We are splitting the free-running front wheel of a small tracked robot into two halves; this is the outer one. Take z = 0 at the wheel's middle, outward positive.

- Bearing: 4 x 9 x 4 mm, held by its inner ring from z = 0.3 to 4.3. Tightening the axle must not load its balls sideways. A 6 mm sleeve runs inward from it, and a screw head 7 mm across ends at z = 10.8.
- Inner half: offers a 9.8 mm socket from z = -1.8 to -4.4 for centring, and three posts that end at z = 0 on a 12 mm radius. Through each comes a 2.2 mm tapping screw, which reaches z = 7.5.
- Track: its round lugs roll on a 24 mm radius. Its guide horns fill the middle out to z = 5.95, and the links end at z = 15.2. Links may arrive a little off line.

The wheel carries up to 5 N at 200 rpm or so, among dust and hair. Yearly need: 8,000.

Splitting the wheel lets this half leave a plain two-part mould along its axis. ABS is stiff enough for 5 N, with 1.6 mm walls and 1 degree of draft on the rim and the hub.

The rim is 48 mm across and runs from z = 6.6 to 14.5, so the horns have 0.65 mm of room. Its inner edge is chamfered 0.8 x 0.6 mm to lead them in. The face is dished 3 mm toward the hub, with six ribs behind it.

The bearing's seat is 9.1 mm wide. Six ribs narrow it by 0.25 mm and crush to centre the bearing, which saves a close tolerance. The seat's floor is at z = 0, 0.3 mm behind the bearing, so tightening the axle doesn't squeeze the balls.

Behind the seat the hub ends in a 9.6 mm pilot for the other half's socket, with a 7 mm bore round the sleeve. Three bosses with 1.8 mm holes take the tapping screws.

The model, in build123d:

```python
"""Outer idler."""

from math import radians, tan
from build123d import *

UP = (Align.CENTER, Align.CENTER, Align.MIN)
DOWN = (Align.CENTER, Align.CENTER, Align.MAX)
DRAFT, SEAT_DRAFT = 1.0, 0.6
SLOPE = tan(radians(DRAFT))
WALL = 1.6
ROOT_R = 0.5
CHAMFER = 0.4
CRUSH_RIB_R = 0.5
CRUSH_PLAY = 0.1
IDLER_R = 24.0
HUB_R = 6.3
RIM_START, RIM_END = 6.6, 14.5
RIM_LEAD = (0.8, 0.6)  # radial and axial; the chamfer leads the guide horns in between the rims
FACE_Z, FACE_DISH, BEAD_R, BEAD_W, BEAD_H = 13.4, 3.0, 20.6, 1.0, 0.4
BOSS_R, BOSS_Z, BOSS_NOTCHES, BOSS_NOTCH = 7.7, 11.4, 6, (2.2, 1.6, 0.9)
IDLER_RIBS, IDLER_RIB_T, IDLER_RIB_H = 6, 1.1, 2.4
IDLER_SCREWS = 3
IDLER_SCREW_R = 12.0
SCREW_BOSS_D = 4.8
SCREW_PILOT_D = 1.8
BEARING_OD = 9.0
BEARING_W = 4.0
BEARING_RIBS = 6
BEARING_CRUSH = 0.15  # the bearings are captive, so their ribs only centre them
OUTER_SEAT_Z = 0.0
IDLER_BORE_D = 7.0
HUB_JOINT, PILOT_D, PILOT_L = 1.8, 9.6, 2.4


def outline(points, plane=Plane.XZ):
    """A closed profile of straight lines."""
    with BuildSketch(plane) as profile:
        with BuildLine():
            Polyline(*points, close=True)
        make_face()
    return profile.sketch


def corners(profile, *points):
    """The vertices of a profile that lie at the given points."""
    return [profile.vertices().sort_by_distance((*point, 0))[0] for point in points]


def crush_rib(length):
    """A round rib with a lead-in at its upper end."""
    with BuildPart() as rib:
        Cylinder(CRUSH_RIB_R, length, align=UP)
        chamfer(rib.edges().sort_by(Axis.Z)[-1], CHAMFER)
    return rib.part


def dish_z(r):
    """The height of an idler's face, which sinks from the bead to the boss."""
    return FACE_Z - FACE_DISH * (BEAD_R - r) / (BEAD_R - BOSS_R)


def idler_half(seat_z, hub_end):
    """A dished disc with its face toward +z and the floor of its 684's seat at seat_z; the hub ends in the points hub_end."""
    rim_in, lean, seat_r = IDLER_R - WALL, (FACE_Z - RIM_START) * SLOPE, (BEARING_OD + CRUSH_PLAY) / 2
    rim_root, hub_root, boss_root = (rim_in - lean, FACE_Z - WALL), (HUB_R, dish_z(HUB_R) - WALL), (BOSS_R, dish_z(BOSS_R))
    with BuildPart() as half:
        with BuildSketch(Plane.XZ) as profile:
            with BuildLine():
                # Bead, rim, underside, hub, bearing seat, boss and dish
                ThreePointArc((BEAD_R, FACE_Z), (BEAD_R + BEAD_W / 2, FACE_Z + BEAD_H), (BEAD_R + BEAD_W, FACE_Z))
                Polyline((BEAD_R + BEAD_W, FACE_Z), (rim_in, FACE_Z), (rim_in + CHAMFER / 2, RIM_END), (IDLER_R - CHAMFER / 2, RIM_END), (IDLER_R, FACE_Z),
                         (IDLER_R - lean, RIM_START + RIM_LEAD[1]), (IDLER_R - lean - RIM_LEAD[0], RIM_START), (rim_in + lean, RIM_START), rim_root,
                         (BEAD_R, FACE_Z - WALL), hub_root, (HUB_R - FACE_Z * SLOPE, hub_end[0][1]), *hub_end,
                         (IDLER_BORE_D / 2, seat_z), (seat_r, seat_z), (seat_r + (BOSS_Z - seat_z) * SLOPE, BOSS_Z), (BOSS_R - CHAMFER / 2, BOSS_Z), boss_root, (BEAD_R, FACE_Z))
            make_face()
            fillet(corners(profile, rim_root, hub_root, boss_root, (rim_in, FACE_Z)), ROOT_R)
        revolve(axis=Axis.Z)
        with Locations((0, 0, BOSS_Z)), PolarLocations(BOSS_R - BOSS_NOTCH[0] / 4, BOSS_NOTCHES, start_angle=30):
            Box(*BOSS_NOTCH, align=DOWN, mode=Mode.SUBTRACT)
        # Ribs under the dish, and crush ribs in the seat
        inner, outer = HUB_R - WALL / 3, rim_in + WALL / 3
        side = [(inner, dish_z(inner) - WALL / 2), (outer, dish_z(outer) - WALL), (outer, dish_z(outer) - WALL - IDLER_RIB_H), (inner, dish_z(inner) - WALL - IDLER_RIB_H)]
        rib = extrude(outline(side), IDLER_RIB_T / 2, both=True, mode=Mode.PRIVATE)
        with PolarLocations(0, IDLER_RIBS):
            add(rib)
        with Locations((0, 0, seat_z)), PolarLocations((BEARING_OD - BEARING_CRUSH) / 2 + CRUSH_RIB_R, BEARING_RIBS, start_angle=30):
            add(crush_rib(BEARING_W + CHAMFER))
    return half.part


r, end, web = PILOT_D / 2, -HUB_JOINT - PILOT_L, dish_z(IDLER_SCREW_R) - WALL
with BuildPart() as idler:
    add(idler_half(OUTER_SEAT_Z, [(r, -HUB_JOINT), (r, end + CHAMFER), (r - CHAMFER, end), (IDLER_BORE_D / 2 + (OUTER_SEAT_Z - end) * SLOPE, end)]))
    # Bosses for the screws that join the halves, cored to the web
    with PolarLocations(IDLER_SCREW_R, IDLER_SCREWS):
        Cone(SCREW_BOSS_D / 2, SCREW_BOSS_D / 2 + FACE_Z * SLOPE, web + WALL / 2, align=UP)
        Cone(SCREW_PILOT_D / 2, SCREW_PILOT_D / 2 - web * tan(radians(SEAT_DRAFT)), web, align=UP, mode=Mode.SUBTRACT)
        Cone(SCREW_PILOT_D / 2 + CHAMFER, SCREW_PILOT_D / 2 - CHAMFER, 2 * CHAMFER, align=UP, mode=Mode.SUBTRACT)

result = idler.part
```
